This is the right-hand body panel beside the legs of a toy that changes from robot to car. It hides the gap between legs and tail. Datum: x outward from the toy's middle, y rearward from the leg pivot, z up from the floor.

- It stands on the chassis at z = 11. One 2.6 x 8 screw comes up at x 46.8, y -36.3, its head at z 8.5. A chassis rib, x 43 to 52.6, y 4 to 5.5, stands 2.5 high.
- The legs swing past inside, out to x 38.7.
- The tail shell laps the rear outside. Its inner face is near x 57.4 at z 28 and x 55.9 at z 51.
- In the car, a door's rear edge stops on a curve through y -46, z 14; y -42, z 34; and y -21, z 61.
- Behind the legs, close the view from the gearbox flank at x 13.5 outward, but leave the way free for leads below z 42 and inside x 37.

It is handled by children. 200,000 a year.

A hollow, open-bottomed shell suits this panel: moulded red ABS with 2 mm walls, lifted upward off its core. The inner face starts at x = 40.5, with a crease that comes in to 40, so the legs pass with about 1.3 mm to spare.

The front edge rakes back from y = -39 at the foot to -16.5 at the top and leans roughly with the shut door's edge, about 8 mm behind it at the foot, 9 at z 34 and under 1 at z 61. The outer face is full at the front and scooped in behind, from x = 57.2 to 55.5 at the foot and by up to 2.9 mm higher up, so the tail shell can lap it.

One screw boss stands behind a stepped rib at the front. A bolder rib, 10 mm wide and over 4 mm proud, would be about 6 mm thick, and a step as bold above it nearly 5, so both would sink on the show face and slow the moulding. Such a rib can't be cored from below: the boss fills 5.2 of the 6 mm between its flanks, and must run on up into the face to leave the mould. So the rib is slim, about 6.5 mm wide, with 1.9 mm in front of the screw's hole and a panel sunk 1 mm above it. The step stands about 1 mm proud and is about 3 mm thick. Just above the hole the rib is still about 3.5 mm thick, so a faint sink may show low in the panel; look for it on the first mouldings. That spot also cools last, in about three times the time of a 2 mm wall, so it still slows the moulding, though far less than 6 mm would. At the rear the chassis rib sits inside the hollow and stops the panel moving sideways, so a second screw isn't needed.

A thin wall reaches inward behind the legs. It lies from y = 10.4 to 13 at the foot and thins with its draft to 1.5 mm at the top. It stops at x = 14.3 to 14.6, about a millimetre from the gearbox. Its lower part is cut away for the leads.

CAD program (CadQuery, mm):

```python
"""Skirt right. It is built with x outward, as in the brief, then mirrored to its place at negative x."""

import math
import cadquery as cq

WALL = 2.0
DRAFT, RIB_DRAFT, ROUND_DRAFT = 1.0, 0.6, 0.9
CORNER = WALL / 2
SLIM_BOSS = 5.2
PILOT = 2.1
FLOOR = (8.5, 11)
SKIRT_SCREW = (46.8, -36.3)
LOOM_Z = 40


def corners(outline):
    """Each corner with its radius and the directions that lead in and out."""
    points = [cq.Vector(p[0], p[1]) for p in outline]
    for k, p in enumerate(points):
        yield p, (*outline[k], 0)[2], (p - points[k - 1]).normalized(), (points[(k + 1) % len(points)] - p).normalized()


def inset(outline, d):
    hand = math.copysign(1, sum(a[0] * b[1] - a[1] * b[0] for a, b in zip(outline, outline[1:] + outline[:1])))
    out = []
    for p, r, a, b in corners(outline):
        q = p + cq.Vector(-a.y - b.y, a.x + b.x) * (hand * d / (1 + a.dot(b)))
        out.append((q.x, q.y, r and max(r - d * math.copysign(1, hand * a.cross(b).z), 0.1)))
    return out


def sketch(outline, z):
    runs = []
    for p, r, a, b in corners(outline):
        turn = a.getAngle(b)
        t = r * math.tan(turn / 2)
        run = [p - a * t, p + (b - a).normalized() * (r / math.cos(turn / 2) - r), p + b * t] if r else [p]
        runs.append([cq.Vector(q.x, q.y, z) for q in run])
    edges = []
    for run, after in zip(runs, runs[1:] + runs[:1]):
        if len(run) == 3:
            edges.append(cq.Edge.makeThreePointArc(*run))
        if (run[-1] - after[0]).Length > 1e-5:
            edges.append(cq.Edge.makeLine(run[-1], after[0]))
    return cq.Wire.assembleEdges(edges)


def peg(at, d, a, b, draft=ROUND_DRAFT):
    """A round of diameter d at a, narrowing toward b by the draft."""
    tip = d / 2 - (b - a) * math.tan(math.radians(draft))
    return cq.Workplane(obj=cq.Solid.makeCone(d / 2, tip, b - a, cq.Vector(*at, a), cq.Vector(0, 0, 1)))


def pilot(at, a, b, d=PILOT + 0.1, lead=0.3):
    """The tapered hole of a tapping screw, which has its size 3 deep, with a lead-in at a."""
    return peg(at, d, a - 0.1, b).union(peg(at, d + 2 * lead + 0.2, a - 0.1, a + lead + 0.15, 45))


def hull(points):
    """The convex solid around the points."""
    points = [cq.Vector(*p) for p in points]
    sides = {}
    for i, a in enumerate(points):
        for b in points[i + 1:]:
            for c in points:
                normal = (b - a).cross(c - a)
                if normal.Length < 1e-6:
                    continue
                normal = normal.normalized()
                heights = [(p - a).dot(normal) for p in points]
                if max(heights) < 1e-6:
                    sides[tuple(k for k, h in enumerate(heights) if h > -1e-6)] = normal
    faces = []
    for side, normal in sides.items():
        rim = [points[k] for k in side]
        middle = sum(rim, cq.Vector(0, 0, 0)) * (1 / len(rim))
        u = rim[0] - middle
        v = normal.cross(u)
        rim.sort(key=lambda p: math.atan2((p - middle).dot(v), (p - middle).dot(u)))
        faces.append(cq.Face.makeFromWires(cq.Wire.makePolygon(rim, close=True)))
    return cq.Workplane(obj=cq.Solid.makeSolid(cq.Shell.makeShell(faces)))


def facets(crown, base, flare=0.5):
    """A faceted pad: its crown of points (x, y, z), with flanks that flare out to the level base."""
    flat = sorted({(x, y) for x, y, _ in crown})
    rim = []
    for chain in (flat, flat[::-1]):
        side = []
        for p in chain:
            while len(side) > 1 and (side[-1][0] - side[-2][0]) * (p[1] - side[-2][1]) - (side[-1][1] - side[-2][1]) * (p[0] - side[-2][0]) < 1e-6:
                side.pop()
            side.append(p)
        rim += side[:-1]
    return hull([*crown, *((x, y, base) for x, y, _ in inset(rim, -flare))])


SKIRT = [(FLOOR[1], 57.2, -39, 55.5), (22, 56.8, -36, 54.6), (33, 56.2, -33, 53.6), (44, 55.1, -29.6, 52.2), (55, 52.8, -24.6, 50.2), (65.5, 47.6, -16.5, 46.8)]  # z, outer x, front y, scoop x
SKIRT_ROOM = [(-50, 0), (20, 0), (20, 63.2), (-12, 63.2), (-50, 40)]


def bulkhead():
    """The wall behind the legs."""
    return cq.Workplane("XY", origin=(28.2, 11.7, FLOOR[1])).rect(28.4, 2.6).extrude(65.5 - FLOOR[1], taper=RIB_DRAFT)


def skirt_level(z, outer, front, scoop, wall=0):
    """A section of the skirt: full at the front, scooped in where the rear shell's arc laps it."""
    inner = 40.5 + (z - FLOOR[1]) * 0.02
    rear = 14 - (z - FLOOR[1]) * 0.018
    outline = inset([(inner, front, 2.2), (outer, front + 1, 2.6), (outer, front + 14, 12), (scoop, 3, 12), (scoop, rear), (inner, rear)], wall)
    least = wall and min(CORNER, 0.4 * (scoop - inner - 2 * wall))  # the room's corners are round
    return [(x, y, max(r, least)) for x, y, r in outline], z


def smooth(levels, wall=0):
    return cq.Workplane(obj=cq.Solid.makeLoft([sketch(*skirt_level(*level, wall)) for level in levels]))


def under_bulkhead():
    """The way that it leaves for the leads."""
    return cq.Workplane("XZ").polyline([(0, 0), (39.5, 0), (37, LOOM_Z + 2), (0, LOOM_Z + 2)]).close().extrude(-20)


def make_skirt_left():
    skirt = smooth(SKIRT)
    skirt = skirt.union(facets([(x, y, z) for x in (42.3, 45.5) for y, z in ((-17, 65), (-13, 72.5), (-10.7, 72.5), (-10.4, 65))], 63, 0.2))  # the horn beside the shin
    # The stepped rib down its face, slim and low so that it sinks little: the boss leaves no room to core it
    rib = facets([(43.6, -39.2, 17.5), (50, -39.2, 17.5), (43.9, -34.6, 29), (49.7, -34.6, 29), (43.9, -31, 30), (49.7, -31, 30)], FLOOR[1], 0.3)
    grow = 2 * 11 * math.tan(math.radians(DRAFT))
    panel = (
        cq.Workplane("XY", origin=(46.8, -39.25, 20))
        .rect(4, 11.5)
        .workplane(offset=11)
        .rect(4 + grow, 11.5 + grow)
        .loft(ruled=True)
    )
    skirt = skirt.union(rib.cut(panel.cut(rib.translate((0, 1, 0)))))  # with a sunk panel, which thins it above the screw
    skirt = skirt.union(facets([(x, y, z) for x in (43.6, 47.2) for y, z in ((-27, 53), (-21.5, 61), (-19, 61))], 50, 0.3))
    skirt = skirt.union(facets([(x, y, z) for x in (43, 48.8) for y, z in ((-32.7, 36), (-27.9, 50), (-25.9, 54), (-24, 54))], 24, 0.6))  # about 1 proud
    skirt = skirt.union(facets([(x + e, y, z) for x, y, z in ((40, -31, 13), (40, 10.8, 13), (40.75, -1, 49), (40.75, 10.8, 49)) for e in (0, 1.4)], FLOOR[1], 0.04))  # the crease up its inner face
    room = cq.Workplane("YZ", origin=(30, 0, 0)).polyline(SKIRT_ROOM).close().extrude(40)
    skirt = skirt.cut(smooth([(FLOOR[1] - 0.2, *SKIRT[0][1:]), *SKIRT[1:]], WALL).intersect(room))
    skirt = skirt.union(bulkhead().cut(under_bulkhead()))
    skirt = skirt.union(peg(SKIRT_SCREW, SLIM_BOSS, FLOOR[1], 30, -ROUND_DRAFT).intersect(rib.translate((0, 1.5, 0))))  # runs up into the face
    return skirt.cut(pilot(SKIRT_SCREW, FLOOR[1], 18))  # the screw ends at 16.5


result = make_skirt_left().mirror("YZ")
```
